An inductive switch in a gripper's housing must report one chosen position of a sliding jaw. This small target rides in the jaw and is set by the user. Distances are from the gripper's centre line, heights from the jaw's underside, jaw open.

- Pocket in the jaw: 12.6 mm wide, 7 mm high, open below and at the jaw's outer end, from 45.5 to 63.5 mm.
- Switch: on the pocket's middle line at 50 mm, looking up through a 6 mm window; its face is 2.2 mm below the jaw, its range 1.5 mm.
- Below the jaw runs a channel 7 mm wide and 1.7 mm deep.
- Clamp screw: M2.5 × 20 countersunk, into a thread in the pocket's end wall, 2.7 mm to one side, height 3.4.
- Setting screw: M3 × 12, bearing on that wall 2.7 mm to the other side.
- Adjustment: 5 mm outward, the jaw's whole stroke.
- 1,500 a year.

An inductive switch sees steel best, and a small block with two holes should cut quickly, so this is milled from free-cutting 11SMnPb30 and blackened.

The body is 12.4 × 6.8 × 8 mm and slides in the pocket with 0.2 mm to spare. A tab 1.5 mm high hangs from its inner end and passes 0.7 mm from the switch, while the jaw at 2.2 mm stays unseen. The range of 1.5 mm holds for a steel plate 8 mm square, though, and the tab shows the switch only 6.6 × 1.2 mm, so it is seen from less far. Whether 0.7 mm is near enough must be tried with the switch before the cams are made in number; if it is not, the tab must be thicker along the stroke. The tab is 6.6 mm wide to run in the channel, and only 1.2 mm thick along the stroke, so that it marks one position.

The two screws work against each other. The M3 screw, threaded through the body, holds it off the pocket's end; the countersunk M2.5 screw pulls it tight. With the cam moved out by 5 mm, 3.1 mm of the setting screw is still in its thread.

CAD program (CadQuery, mm):

```python
"""Switch cam. The setting screw holds it off the pocket's end, the other screw draws it tight. They run along z; the tab points to -y.
z counts outward from the cam's inner end, which lies 49.4 mm from the gripper's centre line when the jaw is open and the tab is over the switch; y = 0 is level with the jaw's underside."""

import cadquery as cq

CLEARANCE = {2.5: 2.9, 3: 3.4, 4: 4.5, 8: 8.5}
SUNK_HEAD = 2.24
CAM_L, CAM_W, CAM_H, TAB_W, TAB_T, TAB_H = 8, 12.4, 6.8, 6.6, 1.2, 1.5
CAM_SCREW_Y, CAM_SCREW_Z = 2.7, CAM_H / 2
CAM_CLAMP_M = 2.5
CAM_SET_M = 3

tab = cq.Workplane("XY", origin=(0, -TAB_H, 0)).box(
    TAB_W, TAB_H, TAB_T, centered=(True, False, False)
)

cam = (
    cq.Workplane("XY")
    .box(CAM_W, CAM_H, CAM_L, centered=(True, False, False))
    .union(tab)
    .faces(">Z")
    .workplane(origin=(0, 0, 0))
    .pushPoints([(CAM_SCREW_Y, CAM_SCREW_Z)])
    .cskHole(CLEARANCE[CAM_CLAMP_M], SUNK_HEAD * CAM_CLAMP_M, 90)
    .faces(">Z")
    .workplane(origin=(0, 0, 0))
    .pushPoints([(-CAM_SCREW_Y, CAM_SCREW_Z)])
    .hole(CAM_SET_M)
)

result = cam
```
